Design the plate that closes the rear of a classical guitar's body. Datum: the centre line at the neck end.

Half of the body's outline starts square to the centre line with 33 mm straight. Tangent arcs follow, as radius and angle: 120/33°, 85/70°, 230/11°, 65/59° (hollow), 145/28°, 120/79°, 275/18°. Straights of 5 mm join them, but 49 mm before the 145. Bindings take the outer 2 mm, and a cap does so at the heel.

The plate is glued to the 3 mm sides and their 4 mm linings, to a flat heel foot 62 mm wide and 70 mm long, to a flat tail block 76 × 15 mm, and to three bars, 6 mm wide, at 144, 252 and 360 mm. The heel pulls on it with about 50 N. Its edge may lie up to 5 mm lower than its centre. Humidity is 45 to 55%, and it must not go hollow when drier. 5,000 a year.

A flat plate shows every change of humidity, and with bars glued across it, it goes hollow when it dries. I therefore arch it.

The arch runs across the body only. The middle 76 mm stays flat, which gives heel foot and tail block a plane to sit on. From there the plate falls on a 3,500 mm radius, 2.9 mm at the widest point and within the 5 mm allowed. A surface curved one way can be pressed from flat veneers without stretching them.

The material is plywood with a bubinga face, 2.5 mm thick. Its crossed veneers shrink less across the width than solid wood. The 50 N from the heel is small for a plate this wide.

The edge lies 2 mm inside the body's outline, where it forms the wall of the binding's rebate. The plate is pressed oversize, and except beside the heel the router trims it on the closed box, so it need not match the sides there beforehand.

CAD program (OpenSCAD, mm):

```openscad
/* Back. */

$fn = 360;

OUTLINE = [[33, 120, 33], [5, 85, 70], [5, 230, 11], [5, 65, -59], [49, 145, 28], [5, 120, 79], [5, 275, 18]];  // straight, radius, angle
ARCH_R = 3500;  // top and back are flat over the blocks, and arch 3 mm across the lower bout
ARCH_FLAT = 76;
ARCH_STEPS = 24;
BACK_T = 2.5;
BINDING_T = 2;
BINDING_H = 7;
eps = 0.01;

// One half of the outline, from the neck to the tail, so far inside the sides' outer face.
function rim(inset) = concat([[0, -inset]], rim_from(inset, [0, -inset], 0, 0));

// The rest of that half, from point p on; way is in degrees, clockwise from +x.
function rim_from(inset, p, way, i) =
    i == len(OUTLINE) ? [[0, p.y]] :
    let (
        straight = OUTLINE[i][0],
        radius = OUTLINE[i][1],
        angle = OUTLINE[i][2],
        start = p + straight * [cos(way), -sin(way)],
        r = sign(angle) * radius - inset,
        n = ceil(abs(angle) * $fn / 360),
        arc = [
            for (k = [0:n])
                let (b = way + angle * k / n)
                start + r * [sin(b) - sin(way), cos(b) - cos(way)]
        ]
    )
    concat(arc, rim_from(inset, arc[n], way + angle, i + 1));

// How far the plate, lying outer face up, has fallen at x.
function sag(x) = ARCH_R - sqrt(pow(ARCH_R, 2) - pow(max(abs(x) - ARCH_FLAT / 2, 0), 2));

// All that lies between two such arches, out to x = end on either side.
module layer(upper, lower, end, length) {
    flat = ARCH_FLAT / 2;
    right = [for (i = [0:ARCH_STEPS]) flat + (end - flat) * i / ARCH_STEPS];
    left = [for (i = [ARCH_STEPS:-1:0]) -right[i]];
    xs = concat(left, right);
    rotate([90, 0, 0])
        linear_extrude(length)
            polygon(concat(
                [for (x = xs) [x, upper - sag(x)]],
                [for (i = [len(xs) - 1:-1:0]) [xs[i], lower - sag(xs[i])]]
            ));
}

module back() {
    thick = BACK_T;
    half = rim(BINDING_T);
    xmax = max([for (p = half) p.x]);
    ymin = min([for (p = half) p.y]);

    intersection() {
        translate([0, 0, -BINDING_H])
            linear_extrude(BINDING_H + eps)
                union() {
                    polygon(half);
                    mirror([1, 0]) polygon(half);
                }
        layer(0, -thick, xmax + 5, 5 - ymin);
    }
}

back();
```
